In a gripper's air cylinder of 40 mm bore, with its floor at z 0 and its roof at z 25, a double-acting piston makes a stroke of exactly 12 mm and stops solidly at both ends, with up to 1330 N at the floor. Air enters through 1.5 mm passages right at the floor and right at the roof, and the bore widens above z 22; no seal or guide may run over a passage or into the wide part. A 9.97 mm rod comes up from below, its end at z 5.8 under a 0.5 mm shim, tapped M5. Switches outside the wall must sense the piston. 800 a year, at up to 8 bar.

Roof less stroke leaves 13 mm of height. I turn it from 6061: a body 39.6 mm across and 11.4 mm high, with a 0.8 mm land on each face as the stop. The land is 25.2 mm outside and 22.2 mm inside; 1330 N on about 100 mm² is 13 MPa. A 3.2 mm slot across each land lets air reach the whole face.

The seal's groove starts at z 2.3 when the piston is down, above the lower passage. The guide band's groove ends at z 22 when it is up, just where the bore starts to widen.

Between the band and the centre, a pocket in the top takes a ring magnet of 34 x 26 x 3 mm for the switches. Recesses inside the lands hold rubber bumpers. The rod seats 5.5 mm deep, with an O-ring groove round it, and a countersunk M5 hole comes from above.

The model, in OpenSCAD:

```openscad
// Piston. Its z 0 is the underside of the body, without the land: 0.8 above the cylinder's floor when the piston is down.
// FLOOR_Z and ROOF_Z are heights in the whole gripper; only their difference, 25, counts here.

$fn = 96;
eps = 0.01;

M5_CLEAR = 5.5;
M5_HEAD = 11.2;
MOUTH = 0.3;  // lead-in of holes and seats
STROKE = 12;
BORE_D = 40;
FLOOR_Z = 54;
ROOF_Z = 79;
RING_GLAND = 1.2;
RING_GROOVE_W = 2;
ROD_SIZE = 10;
LAND_D = 25.2;
LAND_H = 0.8;
AIR_SLOT_W = 3.2;
PISTON_D = BORE_D - 0.4;
PISTON_H = ROOF_Z - FLOOR_Z - STROKE - 2 * LAND_H;
PISTON_EDGE = 0.7;
SEAL_ROOT_D = 32;
SEAL_GROOVE_Z = 1.5;
SEAL_GROOVE_W = 3.5;
BAND_ROOT_D = 37;
BAND_GROOVE_Z = 6.2;
BAND_GROOVE_W = 3;
SENSOR_OD = 34;
SENSOR_ID = 26;
SENSOR_H = 3;
GLUE_PLAY = 0.1;
BUMPER_OD = 22;
RECESS_DEPTH = 0.9;
RECESS_D = BUMPER_OD + 2 * GLUE_PLAY;
ROD_SEAT_DEPTH = 5.5;
ROD_RING_Z = 3.2;

// A hole down from z 0, with a 45 degree lead-in if asked.
module hole(d, depth, mouth = 0) {
    translate([0, 0, -depth])
        cylinder(d = d, h = depth + eps);
    if (mouth > 0)
        translate([0, 0, -mouth])
            cylinder(r1 = d / 2, r2 = d / 2 + mouth + eps, h = mouth + eps);
}

module countersunk(clear, head, depth) {
    hole(clear, depth, mouth = (head - clear) / 2);
}

// A ring about the axis, from z upward.
module groove(inner_d, outer_d, z, width) {
    translate([0, 0, z])
        linear_extrude(width)
            difference() {
                circle(d = outer_d);
                circle(d = inner_d);
            }
}

// Puts its children on the top and the underside of the body, facing outward.
module on_both_faces() {
    translate([0, 0, PISTON_H])
        children();
    mirror([0, 0, 1])
        children();
}

module body() {
    hull() {
        cylinder(d = PISTON_D - 2 * PISTON_EDGE, h = PISTON_H);
        translate([0, 0, PISTON_EDGE])
            cylinder(d = PISTON_D, h = PISTON_H - 2 * PISTON_EDGE);
    }
}

// Rooted in the body by eps
module land() {
    difference() {
        translate([0, 0, -eps])
            cylinder(d = LAND_D, h = LAND_H + eps);
        translate([-AIR_SLOT_W / 2, -PISTON_D / 2, -2 * eps])
            cube([AIR_SLOT_W, PISTON_D, LAND_H + 3 * eps]);
    }
}

difference() {
    union() {
        body();
        on_both_faces() land();
    }
    groove(SEAL_ROOT_D, BORE_D, SEAL_GROOVE_Z, SEAL_GROOVE_W);
    groove(BAND_ROOT_D, BORE_D, BAND_GROOVE_Z, BAND_GROOVE_W);
    groove(SENSOR_ID - 2 * GLUE_PLAY, SENSOR_OD + 2 * GLUE_PLAY, PISTON_H - SENSOR_H, SENSOR_H + eps);
    // Each face has its land, cut through for the air, and a recess for a bumper
    on_both_faces()
        translate([0, 0, LAND_H])
            hole(RECESS_D, LAND_H + RECESS_DEPTH);
    // Seat for the rod, with its O-ring
    translate([0, 0, RECESS_DEPTH])
        mirror([0, 0, 1])
            hole(ROD_SIZE, ROD_SEAT_DEPTH - RECESS_DEPTH, mouth = MOUTH);
    groove(M5_CLEAR, ROD_SIZE + 2 * RING_GLAND, ROD_RING_Z - RING_GROOVE_W / 2, RING_GROOVE_W);
    translate([0, 0, PISTON_H - RECESS_DEPTH])
        countersunk(M5_CLEAR, M5_HEAD, PISTON_H);
}
```
